Between the shoulder and elbow of a palletizing robot we need the straight member of the upper arm. The two joint axes are 800 mm apart.

Each end enters an aluminium collar with a bore of 114.2 mm, 42 mm deep. Measured from the shoulder axis, the floors of these bores lie at 132 and 682 mm. Each collar has four countersunk M4 holes, 14 mm in from its mouth, at 45° and every 90° from there. They clock the two joints to each other.

An 8 mm cable and a 6 mm air tube run through the inside. At its peak the shoulder drive puts 840 N·m of bending into the arm. The arm is seen and touched, so the surface should be smooth and painted. 500 a year, in an indoor packing hall.

A round tube is equally stiff whichever way the arm swings, and the lines run inside it. Drawn 6061 tube of 115 × 4 mm needs no work between its ends. It is sawn to 550 mm, the distance between the two floors.

Drawn tube isn't round enough for a bonded joint. Both ends are therefore turned to Ø114 over 42 mm, which leaves an even 0.1 mm for adhesive. The wall there is 3.5 mm, and 840 N·m gives 26 MPa. Three times that at a screw hole is still far below the alloy's yield.

The adhesive sees about 840,000 / (π × 57² × 42) = 2 MPa in shear, so the bond carries the load. Four M4 threads at each end, 28 mm from the tube's end, clock the collars and hold them while it cures. The step up to full diameter is a short cone, without a sharp corner.

The model, in build123d:

```python
"""Upper arm tube. z = 0 is its shoulder end, 132 mm from the shoulder axis; z runs toward the elbow."""

import math
from types import SimpleNamespace as Sizes
from build123d import *

UPPER_ARM = 800
JOINT_GAP = 1                    # between two links that turn on each other
LEAD_IN = 0.5
LANE = 6  # bus cable and air tube lie this far either side of an axis
HUB_Z = 7
HUB_T = 6
FLOOR_Z = 16
FLOOR_T = 5
LAND_H = 2
BOARD_RISE = FLOOR_Z + FLOOR_T + LAND_H
LARGE_BOARD = Sizes(kind="large", d=114, hole=35, spacer_r=42, lead_r=46, plug_r=48, plug=(10, 22, 12), small_plug=(6, 9, 9), pin_d=2.7, pin_pitch=7, lead_d=6, amps=50,
                    motor_ring=(68, 1, 5), output_ring=(50, HUB_Z + HUB_T, 2), ring_bore=36, head=4.2, window=6.35, notch=9.525, plug_way=14,
                    brake=(96, 22), skirt=(108, 116), land_d=6.5, gap_pad=(48, 14), gap_pad_y=-32,
                    bearing=("6706", 30, 37, 4), hub_d=44, shoulder_d=32, nose_d=28, bore=22, bush_d=33, air_y=-LANE)
SMALL_BOARD = Sizes(kind="small", d=75, hole=19, spacer_r=28, lead_r=28.5, plug_r=30.5, plug=(7, 14, 9), small_plug=(5, 7, 7), pin_d=1.6, pin_pitch=4.6, lead_d=4, amps=12,
                    motor_ring=(41, 1, 5), output_ring=(33, HUB_Z + HUB_T, 2), ring_bore=21, head=3.2, window=4.763, notch=6.35, plug_way=10,
                    brake=(58, 14), skirt=(70, 76), land_d=6, gap_pad=(30, 9), gap_pad_y=-21.5,
                    bearing=("6703", 17, 23, 4), hub_d=29, shoulder_d=18.5, nose_d=16, bore=14, bush_d=20, air_y=-3.7, tool_plug=(5, 11, 7), tool_r=32.5)
SIZE_40 = Sizes(
    size=40, ratio=160, d=182, neck_d=179, bulge=34, wall=6, heel=100, heel_r=8, mouth=109, cap_r=17, cap_wall=3,
    branch=106, branch_d=166, blend=6, socket_d=146, socket_depth=17,
    # all that follows is inside
    gear_d=170, gear_pcd=158, gear_screws=12, gear_screw=(6, 60), output_d=140, output_pcd=122, output_screw=(8, 25), output_turn=22.5, spline_d=103,
    link_screw=(6, 20), link_screws=16, link_dowel=(8, 14, 65, 45), dowel_turn=180, casing_dowel=(4, 10), cord=(1.5, 1.15, 2.1), rings=(145, 106),
    output_z=4, gear_z=11, hat_z=45, casing_z=49, ledge_z=57, ledge_top=81, ledge_d=146, pocket_d=96, pocket_z=-14,
    casing_d=142, casing_end=127, hub_d=80, hub_z=33, stator=(130, 81, 66, 40), winding=7, rotor_d=79.6,
    bearing=("6909", 45, 68, 12), seal=(62, 8), output_seal=(38, 50, 7), shoulder_d=52, seat_d=40, flat=0.8, groove=(37.5, 1.85), clip=(1.75, 48), shaft_bore=34, shaft_z=1, cam=(11, 16),
    plate_z=115, plate_screw=(4, 16), brake_z=131, disc_d=74, brake_r=43, brake_screw=(4, 30),
    tube=(32, 28), board=LARGE_BOARD, cable_d=8, motor="5.4 N m 1.8 kW", holding=8, spring=(0.8, 6, 550),
    grams=dict(ring=1800, flexspline=380, spline=2150, cam=770, stator=2250, rotor=640, brake=720, disc=120, bearing=130))
SIZE_32 = Sizes(
    size=32, ratio=120, d=152, neck_d=150, bulge=50, wall=5, heel=87, heel_r=8, mouth=97, cap_r=17, cap_wall=3,
    branch=90, branch_d=144, blend=5, socket_d=122, socket_depth=15,
    # all that follows is inside
    gear_d=142, gear_pcd=132, gear_screws=12, gear_screw=(5, 45), output_d=115, output_pcd=100, output_screw=(6, 25), output_turn=22.5, spline_d=82,
    link_screw=(5, 20), link_screws=16, link_dowel=(6, 12, 55, 45), dowel_turn=270, casing_dowel=(4, 10), cord=(1.5, 1.15, 2.1), rings=(120, 86),
    output_z=4, gear_z=10, hat_z=34, casing_z=37, ledge_z=44, ledge_top=64, ledge_d=121, pocket_d=76, pocket_z=-13,
    casing_d=116, casing_end=114, hub_d=65, hub_z=25, stator=(105, 65, 53, 40), winding=6, rotor_d=63.8,
    bearing=("6907", 35, 55, 10), seal=(47, 7), output_seal=(30, 40, 7), shoulder_d=41, seat_d=32, flat=0.8, groove=(30.3, 1.6), clip=(1.5, 39), shaft_bore=27, shaft_z=1, cam=(10, 13),
    plate_z=102, plate_screw=(4, 12), brake_z=116, disc_d=70, brake_r=43, brake_screw=(4, 30),
    tube=(25, 22), board=LARGE_BOARD, cable_d=8, motor="3 N m 1.1 kW", holding=5, spring=(0.8, 5, 400),
    grams=dict(ring=1000, flexspline=220, spline=1200, cam=420, stator=1450, rotor=410, brake=600, disc=90, bearing=75))
SIZE_20 = Sizes(
    size=20, ratio=160, d=104, neck_d=101, bulge=15, wall=4.5, heel=62, heel_r=6, mouth=68, cap_r=11, cap_wall=2.5,
    branch=62, branch_d=96, blend=4, socket_d=78, socket_depth=12,
    # all that follows is inside
    gear_d=90, gear_pcd=84, gear_screws=12, gear_screw=(3, 35), output_d=70, output_pcd=62, output_screw=(4, 20), output_turn=0, spline_d=52,
    link_screw=(4, 16), link_screws=8, link_dowel=(4, 10, 35, 33.75), dowel_turn=90, casing_dowel=(3, 8), cord=(1, 0.78, 1.4), rings=(75, 54),
    output_z=3, gear_z=7, hat_z=25, casing_z=28, ledge_z=33, ledge_top=50, ledge_d=77, pocket_d=46, pocket_z=-10,
    casing_d=76, casing_end=74, hub_d=43, hub_z=20, stator=(70, 42, 40, 18), winding=5, rotor_d=41,
    bearing=("6805", 25, 37, 7), seal=(32, 4), output_seal=(20, 28, 4), shoulder_d=28.5, seat_d=22, flat=0.6, groove=(21, 1.3), clip=(1.2, 27), shaft_bore=18, shaft_z=2, cam=(9, 9),
    plate_z=65, plate_screw=(3, 8), brake_z=76, disc_d=42, brake_r=25, brake_screw=(3, 20),
    tube=(16, 14), board=SMALL_BOARD, cable_d=5, motor="0.65 N m 330 W", holding=1, spring=(0.5, 4, 160),
    grams=dict(ring=340, flexspline=75, spline=290, cam=105, stator=340, rotor=75, brake=160, disc=25, bearing=22))
PILOT = 2
for j in (SIZE_40, SIZE_32, SIZE_20):
    j.flange_z, j.flange_top = -JOINT_GAP - j.socket_depth, j.output_z + PILOT
    j.land_end = j.flange_top + 0.5  # of the output seal's land on the motor shaft
    j.lead_d, j.brake = j.board.lead_d, j.board.brake
    j.bearing_z = j.ledge_z - j.bearing[3]
    j.plate_screw_z = (j.plate_z + j.casing_end) / 2
    j.brake_back = j.brake_z + j.brake[1]
    j.disc = (j.brake_z + 2, j.brake[1] / 2)
    j.shaft_end = j.brake_back + j.board.motor_ring[1] + j.board.motor_ring[2]
    j.board_z = j.brake_back + BOARD_RISE
    j.tube_end, j.tube_seat = j.brake_back + HUB_Z + HUB_T, j.tube[0] - 0.5  # both ends of the cable tube are turned to this
    j.link_bore = 2 * (j.link_dowel[2] - j.link_dowel[0])  # of the rings that hold the link dowels
    j.way_r = (j.casing_d + j.d - 2 * j.wall) / 4  # middle of the cable way between casing and housing
UPPER_TUBE, FORE_TUBE = Sizes(d=115, wall=4, screw=(4, 10)), Sizes(d=82, wall=3, screw=(3, 8))
TUBE_SCREWS = 4
TUBE_SCREW_IN = 14
TUBE_TURNED = 1  # off the diameter of a link tube's ends, which makes drawn stock round
SHOULDER_COLLAR = Sizes(j=SIZE_40, tube=UPPER_TUBE, length=68, band=18, flare=40, neck_d=127, engage=42)
ELBOW_COLLAR = Sizes(j=SIZE_32, tube=UPPER_TUBE, length=70, band=10, flare=42, neck_d=126, engage=42)
UPPER_TUBE.length = UPPER_ARM - SIZE_40.branch - SIZE_32.branch - sum(c.length - c.engage for c in (SHOULDER_COLLAR, ELBOW_COLLAR))


def radial(d, z, angles):
    """Places round a cylinder, their z pointing outward."""
    return [Rot(0, 0, a) * Pos(d / 2, 0, z) * Rot(0, 90, 0) for a in angles]


def evenly(count, turn=0):
    return [turn + 360 * k / count for k in range(count)]


def outline(points, plane=Plane.XZ):
    """The face inside points (u, v) or (u, v, corner)."""
    spots, runs = [Vector(p[0], p[1]) for p in points], []
    for k, point in enumerate(points):
        here, corner = spots[k], point[2] if len(point) > 2 else 0
        back, on = (spots[k - 1] - here).normalized(), (spots[(k + 1) % len(spots)] - here).normalized()
        half = math.radians(back.get_angle(on)) / 2
        reach = corner if corner >= 0 else -corner / math.tan(half)
        crest = here + (back + on).normalized() * -corner * (1 / math.sin(half) - 1) if corner < 0 else None
        runs.append((here + back * reach, crest, here + on * reach))
    edges = []
    for (start, crest, end), (following, _, _) in zip(runs, runs[1:] + runs[:1]):
        if (end - start).length > 1e-6:
            edges.append(Edge.make_line(start, end) if crest is None else Edge.make_three_point_arc(start, crest, end))
        if (following - end).length > 1e-6:
            edges.append(Edge.make_line(end, following))
    return plane * Face(Wire(edges))


class Turned(BasePartObject):
    """An outline (r, z) revolved about z."""

    def __init__(self, points, mode=Mode.ADD):
        super().__init__(Solid.revolve(outline(points), 360, Axis.Z), mode=mode)


class Through(Turned):
    """A hole through one wall, down from z = 0."""

    def __init__(self, d, depth):
        super().__init__([(0, 1), (d / 2, 1), (d / 2, -depth), (0, -depth)], Mode.SUBTRACT)


def tube_holes(tube, first, second):
    return [p for z in (first.engage - TUBE_SCREW_IN, tube.length - second.engage + TUBE_SCREW_IN) for p in radial(tube.d - TUBE_TURNED, z, evenly(TUBE_SCREWS, 45))]


def link_outline(tube, first, second):
    r, seat, bore, low, high = tube.d / 2, (tube.d - TUBE_TURNED) / 2, tube.d / 2 - tube.wall, first.engage, tube.length - second.engage
    return [(bore, 0), (seat, 0, LEAD_IN), (seat, low), (r, low + 1), (r, high - 1), (seat, high), (seat, tube.length, LEAD_IN), (bore, tube.length)]


tube = UPPER_TUBE
first = SHOULDER_COLLAR
second = ELBOW_COLLAR

with BuildPart() as part:
    Turned(link_outline(tube, first, second))
    with Locations(tube_holes(tube, first, second)):
        Through(tube.screw[0], tube.wall + 1)

result = part.part
```
